A microtome's main shaft overhangs this block on both sides: crank on the left, pulley, brake and handwheel on the right. Stations (s) run along the shaft, to the right of the machine's middle plane; x runs rearward from its axis.

Two 6002 bearings, 15 x 32 x 9 mm, stand at s 60 to 69 and 84 to 93, with a 15 mm spacer between their outer rings. A flat cap clamps the outer rings from the right, with four M4 screws on a 44 mm circle, 45° off the vertical. The base lies 99 mm below the axis: M6 at x ±36, s 66 and 84. A switch that watches the crank sits 28 mm above the axis: M3 at x 39, s 60.5.

The crank, 96 mm in radius, turns up to s 55.5.

With brake and handle both pushing up, the inner bearing takes (260 × 31.5 + 50 × 131)/24 = 610 N, the outer 610 + 310 = 920 N. Range 10 to 40 °C; 300 a year.

Only 24 mm separates the bearings' middles, so any error between their seats would tilt the shaft strongly. Both therefore sit in one 32 mm bore, made in a single pass from the right against a 3 mm shoulder.

The block ends 0.4 mm short of the outer bearing's face. The cap thus presses on the ring and clamps bearings and spacer against the shoulder, instead of seating on the block.

Cast iron expands nearly like the steel rings. Aluminium would open the seat by about 32 × 20 × 11e-6 = 0.007 mm more between 20 and 40 °C. The shape is one side view, 35.6 mm thick, so it is milled from continuously cast bar and needs no pattern.

There are 12 mm of iron around the bearings, room for the cap's threads. A 40 mm wide web leads down to a foot of 88 x 14 mm, whose screws stand clear on either side. At the top an arm reaches rearward to carry the switch. The left face keeps 1.5 mm from the crank.

CAD program (CadQuery, mm):

```python
"""Bearing block. The origin lies on the shaft's axis, in the machine's middle plane; z is the station s, x runs rearward and y up."""

import cadquery as cq

SIDES = (-1, 1)
PITCH = {3: 0.5, 4: 0.7, 5: 0.8, 6: 1, 8: 1.25}  # ISO 261 coarse
CLEAR = {3: 3.4, 4: 4.5, 5: 5.5, 6: 6.6}  # ISO 273 medium
DECK = 66
SHAFT_Z = 165
CRANK_AT = (33.5, 55.5)
BLOCK_AT = (57, 93)
BEARINGS_AT = (60, 84)
BEARING_D = 32
BEARING_NIP = 0.4
CAP_CIRCLE = 22
BLOCK_R, SHAFT_SENSOR = 28, (54, CRANK_AT[1] + 5)  # the crank's counterweight is a half disc, whose edges pass the switch 147 and 327 degrees after the crank's top position
BLOCK_FOOT, BLOCK_SCREWS = 14, [(s * 36, y) for s in SIDES for y in (66, 84)]
SENSOR_HOLE = 15


def tap(body, places, d, depth):
    """Not used; the tap further down replaces it."""
    body = body.copyWorkplane(places).pushPoints(places.vals()).hole(d, depth)
    return body.copyWorkplane(places).pushPoints(places.vals()).hole(round(d - PITCH[d], 1), depth + 3 * PITCH[d])


sole, z0, z1 = DECK - SHAFT_Z, BLOCK_AT[0], BLOCK_AT[1] - BEARING_NIP
foot = sole + BLOCK_FOOT

base = cq.Workplane("XY", origin=(0, 0, z0))
top = cq.Workplane("XY", origin=(0, 0, z1))
under = cq.Workplane("XZ", origin=(0, sole, 0))
back = cq.Workplane("ZX", origin=(0, BLOCK_R, 0))

stand = (
    base.polyline([(-44, sole), (44, sole), (44, foot), (20, foot), (20, -30), (44, 18), (44, BLOCK_R), (0, BLOCK_R),
                   (-20, 0), (-20, foot), (-44, foot)])
    .close()
    .extrude(z1 - z0)
)
for x, y, radius in [(20, foot, 10), (20, -30, 20), (44, 18, 10), (44, BLOCK_R, 2), (-20, foot, 10)]:
    stand = stand.edges("|Z").edges(cq.selectors.NearestToPointSelector((x, y, (z0 + z1) / 2))).fillet(radius)

stand = stand.union(base.circle(BLOCK_R).extrude(z1 - z0))
stand = stand.edges("|Z").edges(cq.selectors.BoxSelector((-21, -25, z0), (-19, -15, z1))).fillet(10)

stand = stand.copyWorkplane(top).pushPoints([(0, 0)]).cboreHole(27, BEARING_D, z1 - BEARINGS_AT[0])


def drill(body, plane, points, d, depth):
    return body.copyWorkplane(plane).pushPoints(points).hole(d, depth)


def tap(body, plane, points, d, depth):
    """A blind thread, with its core hole three pitches deeper."""
    body = drill(body, plane, points, d, depth)
    return drill(body, plane, points, round(d - PITCH[d], 1), depth + 3 * PITCH[d])


cap_screws = [(s * CAP_CIRCLE / 2**0.5, t * CAP_CIRCLE / 2**0.5) for s in SIDES for t in SIDES]
stand = tap(stand, top, cap_screws, 4, 10)
stand = drill(stand, under, BLOCK_SCREWS, CLEAR[6], BLOCK_FOOT)
stand = tap(stand, back, [(SHAFT_SENSOR[1], SHAFT_SENSOR[0] - SENSOR_HOLE)], 3, 6)

result = stand
```
